In the palm of a soft glove sits a push button that the wearer works by making a fist. Design the case under it.

Datum: the centre of its circuit board, 22.8 x 32.8 x 1.6 mm with R3 corners. The button is in the middle of the board, facing up. Two wire joints at x = ±1.9 mm, y = 13 mm stand out under the board, and two 1 mm cores leave over its +y edge. A soft lid, 32 x 42 mm, closes the case; its skirt reaches 2.2 mm down to the board. At least 2.5 mm of the lid's rim must stay outside the case for a seam. The case's floor lies toward the wearer's palm, so it should be thin and without sharp corners; 8 mm of height is the most. A hard fist gives 20 N on the button. We need 30,000 a year.

A fist's 20 N must go through the board into the floor without bending the joints. Three ribs, 10 x 1.2 mm and 9 mm apart, carry the board, one of them straight under the button. Even alone, that rib sees only 20 / 12 = 1.7 MPa. The ribs lift the board 1.5 mm off the floor, and the nearest one ends 3.4 mm short of the wire joints' centres, so these hang free.

The height adds up from there: 1.2 mm floor, 1.5 mm rib, 1.6 mm board and 2.2 mm for the lid's skirt, 6.5 mm in all. With 1.2 mm walls and 0.4 mm round the board, the outside is 26 x 36 mm, which leaves 3 mm of the lid's rim for the seam. The corners are R4. The floor's outer edge has a radius of 1 mm all round, since a fist would press a square one into the palm; that leaves 1.3 mm of plastic between it and the inside corner, no less than the wall.

A notch, 6 mm wide and 2.2 mm deep, lets the cores out over the +y edge. ABS is stiff enough at this wall and takes glue for the lid. It is moulded with 1° of draft and no slides, since everything opens upward.

The model, in CadQuery:

```python
"""Switch tray. The origin is in the middle of the floor's underside, 3.5 mm below the centre of the board."""

import cadquery as cq

BOARD_T = 1.6
TRAY_L = 26
TRAY_W = 36
TRAY_H = 6.5
TRAY_WALL = 1.2
TRAY_EDGE_R = 1
TRAY_LEDGE = 2.7
TRAY_RIB_PITCH = 9

top = cq.Plane(origin=(0, 0, TRAY_H), xDir=(1, 0, 0), normal=(0, 0, -1))
outline = cq.Sketch().rect(TRAY_L, TRAY_W).vertices().fillet(4)
part = (
    cq.Workplane(top)
    .placeSketch(outline)
    .extrude(TRAY_H, taper=1)
    .faces("<Z")
    .edges()
    .fillet(TRAY_EDGE_R)  # the floor's outer edge, which a fist presses into the palm
)

inside = (
    cq.Sketch()
    .rect(TRAY_L - 2 * TRAY_WALL, TRAY_W - 2 * TRAY_WALL)
    .vertices()
    .fillet(4 - TRAY_WALL)
)
pocket = cq.Workplane(top).placeSketch(inside).extrude(TRAY_H - TRAY_WALL, taper=1)

ribs = (  # ribs under the board
    cq.Workplane("XY", origin=(0, 0, TRAY_WALL))
    .rarray(1, TRAY_RIB_PITCH, 1, 3)
    .rect(10, 1.2)
    .extrude(TRAY_LEDGE - TRAY_WALL, taper=1)
)

notch = (  # the lead's notch, toward the little finger's side
    cq.Workplane("XY", origin=(0, TRAY_W / 2, TRAY_H))
    .box(6, 4 * TRAY_WALL, 2 * (TRAY_H - TRAY_LEDGE - BOARD_T))
)

result = part.cut(pocket).union(ribs).cut(notch)
```
